At the top of a belt lift, something has to close the column, carry the idler and stop the carriage.

Datum: centre of the column's top end; x toward the belt, y toward the rail, z up.

- Column: 30 × 30 mm aluminium profile with an M8 thread in its core.
- Idler: runs on bearings of 8 mm bore, axis along x at y = 26, z = 11, its middle at x = 36. The belt pulls it down with up to 300 N, and it must stay in line with the pulley below.
- Carriage: stops with its top at z = −3, against a rubber pad 10 mm across and 3 mm thick, centred at y = 47.5. It can push up with 200 N.
- A plate on the carriage passes at y = 67; a fixed sheet stands at x = −27, but ends at z = −42. The carriage of a second lift passes the head at x = −32.
- 60 a year.

Idler and buffer both lie outside the column's section, so the head is a cantilevered block. I mill it from aluminium, first from below, where the seat and lips are made, then from above.

It is 46 mm wide and 22 mm thick. It runs back to y = 60, which covers the whole pad and leaves 7 mm to the passing plate.

Two lips reach 2 mm down beside the column. They set the head square, so the idler lines up with the pulley. An extruded column may be some 0.2 mm wider or narrower than 30 mm, and lips 30.1 mm apart wouldn't go over a wide one. Mine stand 30.4 mm apart, which leaves 0.2 mm of play on the widest column and 0.6 mm on the narrowest. So before the screw is tightened, the head is pushed away from the belt until the lip on the belt's side lies flat along the column. That shifts the idler by 0.1 to 0.3 mm, and the belt has 1 mm to each of its flanges.

The lips end with the column, at y = 15. If they ran on over the carriage, they would leave the pad only 1 mm to give before metal strikes metal. The carriage's 200 N on 79 mm² of rubber make 2.5 N/mm², which can squeeze a soft pad that far. Now the pad has its whole 3 mm.

One M8 screw through the middle holds it. The belt acts 21 mm outside the column's edge, so 300 × 21 = 6,300 N mm tries to tip the head. The screw is 15 mm from that edge and needs 420 N to resist. The carriage's push is worse: 200 N acts 62.5 mm from the front edge and needs 830 N, still little for an M8 screw.

The idler turns on a screw in an M8 thread 20 mm deep in the head's side, which takes a third clamping.

The part in build123d (millimetres):

```python
"""Lower column head."""

from build123d import *

UP = (0, 0, 1)
DOWN = (0, 0, -1)
LEFT = (-1, 0, 0)
PITCH = {3: 0.5, 4: 0.7, 5: 0.8, 6: 1, 8: 1.25, 12: 1.75}
CORE = {3: 2.5, 4: 3.3, 5: 4.2, 6: 5, 8: 6.8, 12: 10.2}
CLEAR = {3: 3.4, 4: 4.5, 5: 5.5, 6: 6.6, 8: 9}
RUN_OUT = 3  # pitches of core hole under a blind thread
LEAD_IN = 0.5
FAR = 700  # a cut that reaches past everything
PROFILE = 30
ROD_Y = 125
COLUMN_Y = 57
GUIDE_BLOCK = (34, 28, 61)
RAIL_Y = COLUMN_Y + PROFILE / 2
CARRIAGE_Y = RAIL_Y + GUIDE_BLOCK[1]
PULLEY_D = 30.7
LIFT_BELT = (15, 1.7)
PULLEY_Y = CARRIAGE_Y - PULLEY_D / 2 - LIFT_BELT[1] - 0.05
HEAD_W = 46
HEAD_H = 22
HEAD_LIP = 2
ROD_BUSH_D = 30
LIP_PLAY = (0.2, 0.5)  # a side: the first is this head's, for columns of 29.8 to 30.2; the second is for a like head that also guides a rod


def facing(point, way, across=None):
    """A place whose z points along way."""
    return (Plane(point, across, way) if across else Plane(point, z_dir=way)).location


def slab(x0, x1, y0, y1, z0, z1, mode=Mode.ADD):
    with Locations(((x0 + x1) / 2, (y0 + y1) / 2, (z0 + z1) / 2)):
        Box(abs(x1 - x0), abs(y1 - y0), abs(z1 - z0), mode=mode)


def peg(d, points, way, length, mode=Mode.ADD):
    with Locations(*[facing(p, way) for p in points]):
        Cylinder(d / 2, length, align=(Align.CENTER, Align.CENTER, Align.MIN), mode=mode)


def drill(d, points, way, depth):
    peg(d, points, way, depth, Mode.SUBTRACT)


def tap(d, points, way, depth):
    """Blind threads."""
    drill(d, points, way, depth)
    drill(CORE[d], points, way, depth + RUN_OUT * PITCH[d])


def sink(d, points, way, depth=LEAD_IN):
    """A 90 degree chamfer or countersink at the mouth of holes of diameter d."""
    with Locations(*[facing(p, way) for p in points]):
        Cone(d / 2 + depth, d / 2, depth, align=(Align.CENTER, Align.CENTER, Align.MIN), mode=Mode.SUBTRACT)


def figure(points, plane=Plane.XY, inset=0):
    """A closed outline through (u, v) or (u, v, corner radius)."""
    with BuildSketch() as s:
        Polygon(*[p[:2] for p in points], align=None)
        for p in points:
            if len(p) > 2:
                fillet(s.vertices().sort_by_distance((*p[:2], 0))[0], p[2])
        if inset:
            offset(amount=-inset, kind=Kind.INTERSECTION)
    return plane * s.sketch


def head_outline(rod):
    w, front, rear = HEAD_W / 2, -PROFILE / 2, ROD_Y - COLUMN_Y + (20 if rod else -8)
    return figure([(-w, front, 3), (w, front, 3), (w, rear, 12 if rod else 3), (-w, rear, 12 if rod else 3)], Plane.XY.offset(-HEAD_LIP))


side = 1
rod = False

with BuildPart() as p:
    extrude(head_outline(rod), HEAD_H + HEAD_LIP, dir=UP)
    slab(-PROFILE / 2 - LIP_PLAY[rod], PROFILE / 2 + LIP_PLAY[rod], -FAR, FAR, -HEAD_LIP, 0, Mode.SUBTRACT)
    slab(-FAR, FAR, PROFILE / 2, FAR, -HEAD_LIP, 0, Mode.SUBTRACT)  # no lips over the carriage
    drill(CLEAR[8], [(0, 0, 0)], UP, HEAD_H)
    tap(8, [(side * HEAD_W / 2, PULLEY_Y - COLUMN_Y, HEAD_H / 2)], (-side, 0, 0), 20)
    if rod:
        drill(ROD_BUSH_D, [(0, ROD_Y - COLUMN_Y, -HEAD_LIP)], UP, FAR)  # H7
        sink(ROD_BUSH_D, [(0, ROD_Y - COLUMN_Y, HEAD_H)], DOWN)
        drill(4, [(HEAD_W / 2, ROD_Y - COLUMN_Y, HEAD_H / 2)], LEFT, HEAD_W / 2)

result = p.part
```
